Dust must not pass between a disk drive's cover and its body, whose faces stand 0.8 mm apart at the screws and about 0.11 mm more midway between them. The seal runs round the room's opening on a land that narrows to 1.2 mm at the plug end. From the centre of the plug-end edge, looking from the body toward the cover with that edge at the bottom, the opening is a circle of 33.15 mm radius about (0, 34.5), joined to a rectangle of x ±33.15, y 49.5 to 98.7. A 24° wide bulge reaches a radius of 38 mm at 225°. Circles of 6.4 mm about (±32, 69) are left out of the opening, as are its front corners beyond x ±28.6 and y 87.3. The thin cover can press only lightly. Air is at 10 to 40 °C, and the yearly need is 1,000,000.

The cover is thin and its screws are far apart, so the seal has to yield easily and still follow a gap that varies. A soft EPDM bead, press-moulded as one closed ring, does both.

It is 1.1 mm high. In the 0.8 mm gap it is squeezed by 27%, and midway between screws by about 17%. The foot is 1.1 mm wide and starts 0.05 mm outside the opening, so it just fits the narrowest land. Both flanks lean in by 14°, so the crest is only 0.55 mm wide. It gives way first and keeps the force on the cover low.

The ring follows the opening at one section all the way, round the screw circles and the stepped corners.

The part in FreeCAD (millimetres):

```python
"""Gasket. Its foot, at z = 0, is glued to the cover; its crest points toward the body."""

from math import asin, cos, degrees, radians, sin, sqrt, tan

import FreeCAD as App
import Part
from FreeCAD import Vector


def polar(r, angle, about=(0, 0)):
    return Vector(about[0] + r * cos(radians(angle)), about[1] + r * sin(radians(angle)), 0)


DRIVE_L = 100.2
SPINDLE = (0, 34.5)
SHROUD_R = 33.15
DUCT_R = 38
DUCT_ANGLE = 225
COVER_SCREWS = [(s * 32, y) for s in (-1, 1) for y in (3, 69, 97.2)]
BEAD_W = 1.1
BEAD_H = 1.1
BEAD_DRAFT = 14


def chamber():
    # The sealed room of the drive, as its mouth lies in the rim
    top = DRIVE_L - 1.5
    shoulder = degrees(asin((49.5 - SPINDLE[1]) / SHROUD_R))
    a0, a1 = DUCT_ANGLE - 12, DUCT_ANGLE + 12
    screw_x, screw_y = COVER_SCREWS[4]
    screw_r = 6.4 / 2
    gap = sqrt(screw_r**2 - (SHROUD_R - screw_x) ** 2)

    start = polar(SHROUD_R, shoulder, SPINDLE)
    right = [
        start,
        Vector(SHROUD_R, 49.5, 0),
        Vector(SHROUD_R, screw_y - gap, 0),
    ]
    end = [
        Vector(SHROUD_R, screw_y + gap, 0),
        Vector(SHROUD_R, 87.3, 0),
        Vector(28.6, 87.3, 0),
        Vector(28.6, top, 0),
        Vector(-28.6, top, 0),
        Vector(-28.6, 87.3, 0),
        Vector(-SHROUD_R, 87.3, 0),
        Vector(-SHROUD_R, screw_y + gap, 0),
    ]
    left = [
        Vector(-SHROUD_R, screw_y - gap, 0),
        Vector(-SHROUD_R, 49.5, 0),
        polar(SHROUD_R, 180 - shoulder, SPINDLE),
    ]
    duct = [
        polar(SHROUD_R, a0, SPINDLE),
        polar(DUCT_R, a0, SPINDLE),
        polar(DUCT_R, a1, SPINDLE),
        polar(SHROUD_R, a1, SPINDLE),
    ]
    wire = Part.Wire([
        *Part.makePolygon(right).Edges,
        Part.Arc(right[-1], Vector(screw_x - screw_r, screw_y, 0), end[0]).toShape(),
        *Part.makePolygon(end).Edges,
        Part.Arc(end[-1], Vector(screw_r - screw_x, screw_y, 0), left[0]).toShape(),
        *Part.makePolygon(left).Edges,
        Part.Arc(left[-1], polar(SHROUD_R, 183, SPINDLE), duct[0]).toShape(),
        Part.LineSegment(duct[0], duct[1]).toShape(),
        Part.Arc(duct[1], polar(DUCT_R, DUCT_ANGLE, SPINDLE), duct[2]).toShape(),
        Part.LineSegment(duct[2], duct[3]).toShape(),
        Part.Arc(duct[3], polar(SHROUD_R, 312, SPINDLE), start).toShape(),
    ])

    # Round the upright edges of a prism, then take the outline of its floor
    prism = Part.Face(wire).extrude(Vector(0, 0, BEAD_H))
    upright = [e for e in prism.Edges if abs(e.tangentAt(e.FirstParameter).z) > 0.9]
    prism = prism.makeFillet(1.2, upright)
    floor = min(prism.Faces, key=lambda f: f.CenterOfMass.z)
    return floor.OuterWire


def drafted(outline, offset, draft):
    foot = outline.makeOffset2D(offset).Wires[0]
    crest = outline.makeOffset2D(offset - BEAD_H * tan(radians(draft))).Wires[0]
    crest.translate(Vector(0, 0, BEAD_H))
    return Part.makeLoft([foot, crest], True, True)


room = chamber()

inside = drafted(room, 0.05, -BEAD_DRAFT)
seal = drafted(room, BEAD_W + 0.05, BEAD_DRAFT).cut(inside)

result = seal
Part.show(result)
```
